A toy's floating screws have pointed end caps that fill with water. Each is two half shells. One float should fit all eight halves, upper and lower, left- and right-handed: 800,000 a year.

Datum: centre of the cap's base on the seam; y toward the tip, z into the half shell; mm.
- Inside radius: 26.7 at the base, 23.5 at y 17, 17.7 at y 33, closing at y 48.7. The base wall is 1.3 thick.
- A plate on the seam reaches z 1.6.
- Screw tubes up to Ø8.8 at (±9, 22), full depth.
- Ribs, full depth: x ±5 at y 7 to 10.4; x ±3 at y 14 to 15.7.
- A bush: x ±8.1, to y 3, z 7.
- A Ø5 shaft on the cap's axis, through the bush to y 14.
- An arm's foot on either side: from x 17.5 outward, y 12.4 to 23.6, to z 9.
- Two Ø1.3 wires, from bush to foot, below z 5.

What differs between the eight shells is the side on which the arm and wires enter, and how thick the screw tubes are. The float is therefore symmetrical: it has a relief for arm and wires on both sides and room for the thicker tube everywhere. That gives up a little lift and saves a second mould, and nobody can fit it the wrong way.

Closed-cell foam of 30 g a litre fills the rest of the bullet, 0.2 mm off the shell and 0.2 mm above the plate on the seam. One joined slot clears both tubes and both ribs. Separate pockets would leave thin walls of foam between them, which tear.

Bush, wires and arm's foot get shallow pockets from the seam side, up to z 7.5, 5.6 and 9.6. The shaft, which reaches z 2.5, lies within the first two and the slot. All walls have 1 to 1.5° of draft, and the float is foamed in a shut mould that parts on its flat face.

CAD program (CadQuery, mm):

```python
"""Cap foam. One shape fits all eight cap shells."""

from math import cos, radians, sin, tan
import cadquery as cq

THIN = 1.3
TUBE = 8.4
DRUM_END_R = 28
FOAM_GAP = 0.2
JOURNAL_D = 14
CAP_BASE, CAP_L = 110, 50
CAP_SCREWS = ((9, 22), (-9, 22))
SOCKET_Y = 7
SHAFT_END = 124
FOOT_HALF = 9
FOOT_U = 17.5
TONGUE_T = 3.2


def both(half):
    """A closed outline from its right half."""
    return [*half[::-1], *[(-p[0], *p[1:]) for p in half if p[0]]]


def rectangle(x0, x1, y0, y1, r=0):
    return [(x0, y0, r), (x1, y0, r), (x1, y1, r), (x0, y1, r)]


def corners(points):
    """For each corner of an outline: its place, the ways to its neighbours, its inward mitre, its radius and whether it is convex."""
    spots = [cq.Vector(p[0], p[1], 0) for p in points]
    hand = 1 if sum(a.cross(b).z for a, b in zip(spots, spots[1:] + spots[:1])) > 0 else -1
    for k, p in enumerate(points):
        back, on = spots[k - 1] - spots[k], spots[(k + 1) % len(spots)] - spots[k]
        n1, n2 = (cq.Vector(-v.y, v.x, 0).normalized() * hand for v in (back * -1, on))
        mitre = (n1 + n2) * (1 / (1 + n1.dot(n2)))
        yield spots[k], back, on, mitre, p[2] if len(p) > 2 else 0, on.cross(back).z * hand > 0


def inset(points, depth):
    return [
        ((at + mitre * depth).x, (at + mitre * depth).y, r and r - depth * (1 if convex else -1))
        for at, _, _, mitre, r, convex in corners(points)
    ]


def ring(points, z):
    """The outline as a wire at height z, its corners rounded."""
    bends = []
    for at, back, on, _, r, _ in corners(points):
        at = at + cq.Vector(0, 0, z)
        if r:
            half = back.getAngle(on) / 2
            reach = r / tan(half)
            a, b = (at + v.normalized() * reach for v in (back, on))
            middle = at + (a + b - at * 2).normalized() * (reach * (1 - sin(half)) / cos(half))
            bends.append((a, cq.Edge.makeThreePointArc(a, middle, b), b))
        else:
            bends.append((at, None, at))
    edges = []
    for (_, bend, end), (start, _, _) in zip(bends, bends[1:] + bends[:1]):
        if bend:
            edges.append(bend)
        edges.append(cq.Edge.makeLine(end, start))
    return cq.Wire.assembleEdges(edges)


def taper(points, z0, z1, draft):
    """The outline at z0, carried to z1 and drawn in by the draft (out, if that is negative)."""
    top = inset(points, (z1 - z0) * tan(radians(draft)))
    return cq.Workplane(obj=cq.Solid.makeLoft([ring(points, z0), ring(top, z1)], True))


def bullet(wall):
    """The room inside a cap of this wall, its tip toward +Y."""
    r, tip = DRUM_END_R - wall, CAP_L - wall
    return (
        cq.Workplane("XY")
        .moveTo(0, -1)
        .lineTo(r + 0.1, -1)
        .bezier([(r - 2.3, 0.48 * tip), (0.52 * r, tip), (0, tip)], includeCurrent=True)
        .close()
        .revolve(360, (0, 0, 0), (0, 1, 0))
    )


CAP_FOAM_Z = TONGUE_T / 2 + FOAM_GAP


def cap_foam_reliefs():
    """Room for the bush, and on either hand for the arm's foot and the wires."""
    foot = [(FOOT_U - 0.6, 11.8), (35, 11.8), (35, 24.2), (FOOT_U - 0.6, 24.2)]
    wires = [(9.6, -2), (9.6, 5), (FOOT_U + 2, 15), (FOOT_U + 2, 22), (8, 22), (3, 12)]
    reliefs = taper(both(wires), 0, 5.6, 1.5)
    for s in (1, -1):
        reliefs = reliefs.union(taper([(s * x, y) for x, y in foot], 0, FOOT_HALF + 0.6, 1.5))
    return reliefs.union(taper(rectangle(-8.6, 8.6, -1, 3.6), 0, JOURNAL_D / 2 + 0.5, 1.5))


(x, y), r, stop = CAP_SCREWS[0], TUBE / 2 + FOAM_GAP, SHAFT_END - CAP_BASE + 2.1
slots = both(
    [
        (5.3, SOCKET_Y - 0.3, 0.5),
        (5.3, stop - 4, 1),
        (x + r, stop - 2, 2),
        (x + r, y + r, r - 0.5),
        (x - r, y + r, r - 0.5),
        (x - r, stop, 1),
    ]
)

result = (
    bullet(THIN + FOAM_GAP)
    .intersect(taper(rectangle(-40, 40, THIN + 0.3, 60), CAP_FOAM_Z, 30, 1.5))
    .cut(taper(slots, 0, 30, -1))
    .cut(cap_foam_reliefs())
)
```
